Material spills round the ends of our crawler's front blade. Close each end with a side plate that also gives the haulier a place to lash the machine. The two ends take the same plate, so 200 a year.

All sizes run forward and up from the blade's pivot, with the blade on the ground, which lies at -185. The blade's section is 8 mm plate. Its upright face stands at 505, and its top flange runs forward to 550, with its upper side at +54. Below -42 the plate curls forward on a 100 mm radius, then slopes down to a cutting edge with its tip at (638, -183).

A lashing hook with rounded edges, up to 15 mm thick and 38 mm wide, must enter from the side, behind the blade. Allow 5 kN in the plate's own plane. The plate scrapes along walls and lies in wet manure.

The plate has to cover the blade's whole end section, hold material ahead of it, and leave metal behind it for the hook. One flat 8 mm piece of mild steel does all three, laser cut and welded to the blade's end.

At the top it reaches forward to about 600 and up to 97, so it stands 43 mm above the flange. Its front slopes forward to a rounded toe beside the cutting edge's tip, and within about 1 mm of its level. The lower edge follows the back of the curl with a margin for the weld.

Behind the face the plate runs back to between 421 and 441. That makes room for an upright slot of 18 × 42 mm, with at least 21 mm of metal behind it. As a beam over the slot's length, that strip sees 5,000 × 42 / 8 = 26 N m, or 45 MPa.

All corners are rounded, so they don't catch on walls.

The model, in CadQuery:

```python
"""Front wing."""

import cadquery as cq

WING_T = 8
FRONT = dict(wing=[(600, 99, 25), (441, 88, 10), (421, -72, 15), (513, -125, 60), (553, -168, 40), (650, -188, 16)], eye=(467, 41, 18, 42))


def outline(points):
    """A polygon; a third number rounds that corner."""
    corners = [p[:2] for p in points]
    s = cq.Sketch().polygon(corners + corners[:1])
    for p in points:
        if len(p) > 2:
            s = s.reset().vertices(cq.selectors.NearestToPointSelector((p[0], p[1], 0))).fillet(p[2])
    return s.reset()


blade = FRONT

x, z, wide, high = blade["eye"]
result = (
    cq.Workplane("XZ")
    .placeSketch(outline(blade["wing"]))
    .extrude(WING_T / 2, both=True)
    .moveTo(x, z)
    .slot2D(high, wide, 90)  # lashing eye
    .cutThruAll()
)
```
